A circuit breaker has a round coupling opening in its side, used only when an auxiliary switch is added. This part closes it the rest of the time.
- The opening is 9.4 mm across and 1.6 mm deep, measured from the case's outer face.
- At its bottom is a ledge 0.8 mm thick with a 7.8 mm hole. Two opposite gaps, 3.4 mm wide, widen that hole to 9.4 mm. Seen from outside with the rail side down, they lie left and right.
- Behind the ledge, up and to the left in the same view, the corner of a rivet boss stands 4.2 mm from the opening's axis.
- A turning drum passes 3.8 mm behind the outer face and must not be touched.
- Nothing may stand out, as another device can sit alongside.
- It goes in from outside, after the case is riveted, and must not shake loose.
- It covers live parts, indoors, at −25 to +60 °C, and must not feed a flame.
- Make 500,000 a year.

The case can't be reached from inside, so the plug has to lock from the front. I use a bayonet: two lugs 3 mm wide pass the gaps with 0.2 mm on each side, and a quarter turn anticlockwise carries them behind the ledge. Clockwise, a lug would strike the rivet boss, as it reaches 4.5 mm from the axis and the boss stands at 4.2 mm.

Each lug reaches out to a 9.0 mm circle, so it grips 0.6 mm of ledge beyond the 7.8 mm hole. Its face sits 0.9 mm behind the disc, which gives the 0.8 mm ledge 0.1 mm of play.

The disc is 1.6 mm thick and lies flush. At 9.5 mm it is 0.1 mm larger than the opening, and this tight rim keeps the plug from turning back. Chamfers of 0.25 mm start it. Two shallow grooves in the face let a tool turn it.

The whole plug is 3.3 mm deep and clears the drum by 0.5 mm.

It is moulded in flame-retardant PA6. The spaces under the lugs are undercuts, so the tool has two slides.

CAD program (CadQuery, mm):

```python
"""Side plug."""

import cadquery as cq

PLAY = 0.1
PLUG_D = 9.4
PLUG_T = 1.6
PLUG_GROOVE = (6, 1.3, 0.5)
LEDGE_D, LEDGE_T, LUG_W = 7.8, 0.8, 3  # bayonet of the plug

length, width, depth = PLUG_GROOVE
plug = (
    cq.Workplane("YZ")
    .circle((PLUG_D + PLAY) / 2)
    .extrude(PLUG_T)
    .edges("%CIRCLE")
    .chamfer(0.25)
)
grooves = (
    cq.Workplane("YZ")
    .rarray(1, 2 * width, 1, 2)
    .rect(length, width)
    .extrude(depth, taper=20)
)
plug = plug.cut(grooves)

behind = PLUG_T + LEDGE_T + PLAY
end = behind + LEDGE_T
for start, diameter in (PLUG_T, LEDGE_D - 0.2), (behind, PLUG_D - 0.4):  # two lugs that turn behind the ledge
    ring = (
        cq.Workplane("YZ")
        .workplane(offset=start)
        .circle(diameter / 2)
        .circle((LEDGE_D - 2.2) / 2)
        .extrude(end - start)
    )
    lugs = ring.intersect(cq.Workplane("YZ").rect(LUG_W, PLUG_D).extrude(end))
    plug = plug.union(lugs)

result = plug
```
